A robot's forearm has an open motor box, closed by a screwed cover along a flat seam; this gasket seals the seam against hose water. Along the seam from the box's rear edge, the rim is 120 mm high, ±60 about the middle. Near the front it narrows to 55 above and 51 below, and it ends at 277.7 mm. The rim's land is 7.5 mm wide along both sides and 18 at the rear, where the cover bears only from 1.6 to 8.2 mm off the box's edge.

There is no land across the front: the seam ends there against another rubber gasket, which stands across it, 8° off square, on the forearm's front face. M3 screws pass at (22, ±56.3), (130, ±56.3), (264, 52) and (264, -47). The closed gap is 1 mm. Make 400 a year.

The front has no land, so the gasket is a U and not a ring. The weak places are the U's two ends, where water could slip between this gasket and the one across the front. I cut the legs to 277.8 mm, a tenth past the rim's end, to press lightly on the other rubber, but that alone doesn't surely close the line. Across the 1 mm gap the 8° slant takes back 0.14 mm, and a die-cut end can lie 0.3 mm off, so a leg may stop over 0.3 mm short. Each end therefore gets a 3 mm dab of neutral-cure silicone before the cover goes on, which fills what the leg leaves open. The dabs have a day to cure before the first hosing, and are renewed whenever the cover has been off. They take their shape from the gap, so the program draws only the rubber.

It is die-cut from NBR sheet 1.2 mm thick. In the 1 mm gap that is squeezed by 17 %, enough to seal on milled faces without pushing the cover off its screws.

The legs are 7.5 mm wide, like the land. The M3 holes are 3.4 mm and lie near the middle of it, with about 2 mm of rubber on each side. Larger holes would cut into the only sealing width there is. The rear bar is 8 mm wide and starts 1 mm in from the box's edge, so it fills the 6.6 mm on which the cover bears.

CAD program (FreeCAD, mm):

```python
"""Forearm gasket. Its two ends meet the gasket across the front, and a dab of sealant on each closes the sealing line."""

import math

import FreeCAD as App
import Part
from FreeCAD import Vector

GASKET = 1.2
BOX_FROM = 272
FOREARM_END = 547
BOX_HALF = 60


def outline(points):
    """A face through corners (x, y, own radius)."""
    corners = [Vector(x, y, 0) for x, y, r in points]
    bends = []
    for i, p in enumerate(corners):
        r = points[i][2]
        if not r:
            bends.append((p, None, p))
            continue
        back = (corners[i - 1] - p).normalize()
        ahead = (corners[(i + 1) % len(corners)] - p).normalize()
        half = back.getAngle(ahead) / 2
        length = r / math.tan(half)
        middle = p + (back + ahead).normalize() * (r / math.sin(half) - r)
        bends.append((p + back * length, middle, p + ahead * length))
    edges = []
    for i, (start, middle, end) in enumerate(bends):
        edges.append(Part.LineSegment(bends[i - 1][2], start).toShape())
        if middle:
            edges.append(Part.Arc(start, middle, end).toShape())
    return Part.Face(Part.Wire(edges))


FOREARM_SCREWS = [(22, 56.3), (22, -56.3), (130, 56.3), (130, -56.3), (264, 52), (264, -47)]


def forearm_profile(inset=0, rear=0, front=0):
    """The motor box from the side: its belly is deeper where the motors lie."""
    return outline([(BOX_FROM + rear, -BOX_HALF + inset, 5), (478, -BOX_HALF + inset, 60), (522, -51 + inset, 60), (FOREARM_END + front, -51 + inset, 0),
                    (FOREARM_END + front, 55 - inset, 0), (478, BOX_HALF - inset, 60), (BOX_FROM + rear, BOX_HALF - inset, 5)])


shape = forearm_profile(0, 0, 1.8).translated(Vector(1 - BOX_FROM, 0, 0))
thick = GASKET
window = forearm_profile(7.5, 8, 4).translated(Vector(1 - BOX_FROM, 0, 0))

piece = shape.extrude(Vector(0, 0, thick))
piece = piece.cut(window.extrude(Vector(0, 0, thick)))
for x, y in FOREARM_SCREWS:
    piece = piece.cut(Part.makeCylinder(3.4 / 2, thick + 2, Vector(x, y, -1)))

result = piece
Part.show(result)
```
